Without grip, a small walking robot slides instead of stepping. This part is the layer between its rigid foot and the floor.

- The foot's underside is 83 x 138 mm with 15 mm corner radii. It is hollow: a 2 mm rim and a grid of 1.2 mm ribs form the contact faces, all in one plane.
- One foot carries up to 40 N, at times near an edge.
- The robot balances from its joint angles, so the layer must not let the foot rock noticeably.
- It may raise the foot by 2 mm at most.
- Floors are hard, level, indoor and dry.
- The volume is 40 a year.

Grip calls for rubber, and steady balance calls for a thin layer of it. I use 1 mm sheet, half the height allowed, so little can compress when the load moves to an edge.

One plain piece covers the whole underside. It bridges the open cells and can be glued to the rim and to every rib. The outline is 82 x 137 mm with 14.5 mm corners, 0.5 mm inside the foot all round. The edge therefore does not stand out where it could catch and peel, and gluing has a little tolerance.

The piece is flat and has no holes. A laser cuts it from sheet without a mould or die, which suits 40 a year.

The part in OpenSCAD (millimetres):

```openscad
// Sole.

$fn = 96;

FOOT_W = 83.0;
FOOT_L = 138.0;
FOOT_R = 15.0;
SOLE_T = 1.0;
SOLE_INSET = 0.5;

// A rectangle with round corners.
module rounded(w, h, r) {
    offset(r = r)
        square([w - 2 * r, h - 2 * r], center = true);
}

module sole() {
    linear_extrude(height = SOLE_T)
        rounded(FOOT_W - 2 * SOLE_INSET, FOOT_L - 2 * SOLE_INSET, FOOT_R - SOLE_INSET);
}

sole();
```
